A signal light stands on the crowned plastic top of an outdoor machine. Rain must not get in at the light's cable or its screws.

From the light's centre:
- The light's base is flat and 70 mm across, with a 14 mm cable opening in the middle. The cover has the same opening.
- Three M4 screws with a nylon patch against shaking loose, evenly spaced at 25 mm radius, pass up through 4.5 mm holes in the cover.
- Tightened, the base stands 1.5 mm above the cover's highest line. The cover falls by about 0.2 mm toward two sides of the base.
- Sun, rain, 0 to 40 °C, for years.
- The screws are undone only to change the light.
- 200 a year.

The seal has to fill an uneven gap: 1.5 mm in the middle and nearly 1.7 mm at two edges. Soft closed-cell sponge rubber 2 mm thick is squeezed by 25 % at the first and still by about 17 % at the second, so it touches all round. At about 0.05 MPa on 3380 mm² that takes some 170 N, under 60 N a screw. Solid rubber won't do: it keeps its volume, and a ring so wide and thin would need tens of kilonewtons. Nothing but the sponge stops the screws, so they are tightened only until the base stands 1.5 mm above the cover's highest line; their nylon patch holds them there.

One wide ring seals the cable and the screws together. It is 68 mm across, 1 mm inside the base's rim, so it does not bulge out into view. The 16 mm bore stays clear of the cable opening. Three 4.5 mm holes let the screws through, with rubber on all sides of each.

EPDM stands sun and ozone, which would crack a natural rubber. The ring is laser cut from sheet. A moulded seal with lips would need a tool, which 200 a year do not repay on a joint that is hardly ever opened.

The part in FreeCAD (millimetres):

```python
"""Light gasket."""

import math
import FreeCAD as App
import Part
from FreeCAD import Vector

LIGHT_Y = 115
LIGHT_D = 70
LIGHT_SCREWS = [(25 * math.cos(a), LIGHT_Y + 25 * math.sin(a)) for a in map(math.radians, (90, 210, 330))]
GASKET_T = 2


def bores(d, spots, reach=1000):
    """Round holes along z, to be subtracted."""
    return [Part.makeCylinder(d / 2, 2 * reach, Vector(x, y, -reach)) for x, y in spots]


def ring(bore, outside, height):
    return Part.makeCylinder(outside / 2, height).cut(Part.makeCylinder(bore / 2, height))


gasket = ring(16, LIGHT_D - 2, GASKET_T)
gasket = gasket.cut(bores(4.5, [(x, y - LIGHT_Y) for x, y in LIGHT_SCREWS]))

result = gasket
Part.show(result)
```
